The lift screw of a robot arm is moved by a nut that turns in a fixed ring, and this ring must be held above the cast frame. Coordinates are from the screw's axis, x toward the rear.

The nut's fixed ring has a 48 mm body and a 64 mm flange with six holes for M4 on a 56 mm circle, the first at 30°. The frame offers three posts of equal height with M4 threads at (−43, 0) and (26, ±41.5), and 4 mm dowels at (17, ±41.5). The flange may sit up to 10 mm above the posts.

A second nut, fixed lower in the frame, already guides the same shaft. The two must not fight each other, so this one has to find its own place before it is clamped. Two M3 spacers for a stop stand at (4, ±35.5).

Thrust is 495 N up or down. 1,500 a year.

The second nut already fixes the shaft's axis. If dowels fixed this plate too, any error between the two would bend the shaft. The dowel holes are therefore 4.3 mm and the screw holes 4.5 mm. The dowels guide the plate down, the shaft centres it, and the three screws then clamp it.

The outline is laser-cut from 8 mm 6061-T6: a 66 mm disc under the flange, an ear to the front post and a wing to each side. The 48 mm seat is bored and all holes are drilled in one set-up, so the nut sits true to its screws. The M4 and M3 threads go right through.

The front post takes 26/69 of the thrust, 187 N. At the ear's root, 10 mm away, the section is 10 × 8 mm, which gives 17 MPa. The thickness serves stiffness and thread length more than strength.

CAD program (build123d, mm):

```python
"""Screw nut plate."""

import math
from build123d import *

CLEAR = {3: 3.4, 4: 4.5, 6: 6.6, 8: 9}
LEAD_IN = 0.5
NUT_BODY = 48
NUT_PCD = 56
CUP_POSTS = [(4, -35.5), (4, 35.5)]
NUT_PLATE_T = 8
NUT_POSTS = [(-43, 0), (26, -41.5), (26, 41.5)]
NUT_PLATE_R = 33
NUT_PLATE_EAR = 5
NUT_PLATE_WING = [(-6, 40), (14, 46.5), (31, 46.5)]  # x, half width
NUT_DOWELS = [(17, -41.5), (17, 41.5)]
NUT_DOWEL_HOLE = 4.3  # the plate floats on its dowels until it is screwed down, so the shaft sets this nut on the axis of the second, lower one


def polar(radius, degrees, centre=(0, 0)):
    return (centre[0] + radius * math.cos(math.radians(degrees)), centre[1] + radius * math.sin(math.radians(degrees)))


def bolt_circle(pcd, count, start=0, centre=(0, 0)):
    return [polar(pcd / 2, start + 360 * k / count, centre) for k in range(count)]


def turned(profile):
    """A solid of revolution about z from (radius, z) corners."""
    return Solid.revolve(Face(Wire.make_polygon([(r, 0, z) for r, z in profile])), 360, Axis.Z)


def rod(d, low, high, centre=(0, 0)):
    return Solid.make_cylinder(d / 2, high - low, Plane((*centre, low)))


def seat(d, depth):
    """A bore with its lead-in, from z = 0 downward."""
    return turned([(0, 0), (d / 2 + LEAD_IN, 0), (d / 2, -LEAD_IN), (d / 2, -depth), (0, -depth)])


def stadium(a, b, radius, z):
    """The outline round the line from a to b."""
    heading = math.degrees(math.atan2(b[1] - a[1], b[0] - a[0]))
    p = [(*polar(radius, heading + turn, end), z) for end, turns in ((b, (-90, 0, 90)), (a, (90, 180, 270))) for turn in turns]
    return Wire([Edge.make_three_point_arc(*p[:3]), Edge.make_line(p[2], p[3]), Edge.make_three_point_arc(*p[3:]), Edge.make_line(p[5], p[0])])


def symmetric(half):
    """A closed outline from its +y half."""
    return [(x, -y) for x, y in half] + list(half[::-1])


NUT_SCREWS = bolt_circle(NUT_PCD, 6, 30)


def outline(corners, radius):
    face = Face(Wire.make_polygon(corners))
    return face.fillet_2d(radius, face.vertices())


def nut_plate_outline():
    with BuildSketch() as plan:
        Circle(NUT_PLATE_R)
        add(Face(stadium((0, 0), NUT_POSTS[0], NUT_PLATE_EAR, 0)))
        add(outline(symmetric(NUT_PLATE_WING), 4))
        fillet(plan.vertices().filter_by(lambda v: abs(math.hypot(v.X, v.Y) - NUT_PLATE_R) < 0.01 and v.X < NUT_PLATE_R - 0.01), 3)
    return plan.sketch


with BuildPart() as plate:
    extrude(nut_plate_outline(), NUT_PLATE_T, dir=(0, 0, 1))
    with Locations((0, 0, NUT_PLATE_T)):
        add(seat(NUT_BODY, NUT_PLATE_T), mode=Mode.SUBTRACT)
    for d, points in ((4, NUT_SCREWS), (3, CUP_POSTS), (CLEAR[4], NUT_POSTS), (NUT_DOWEL_HOLE, NUT_DOWELS)):
        with Locations(*points):
            add(rod(d, 0, NUT_PLATE_T), mode=Mode.SUBTRACT)

result = plate.part
```
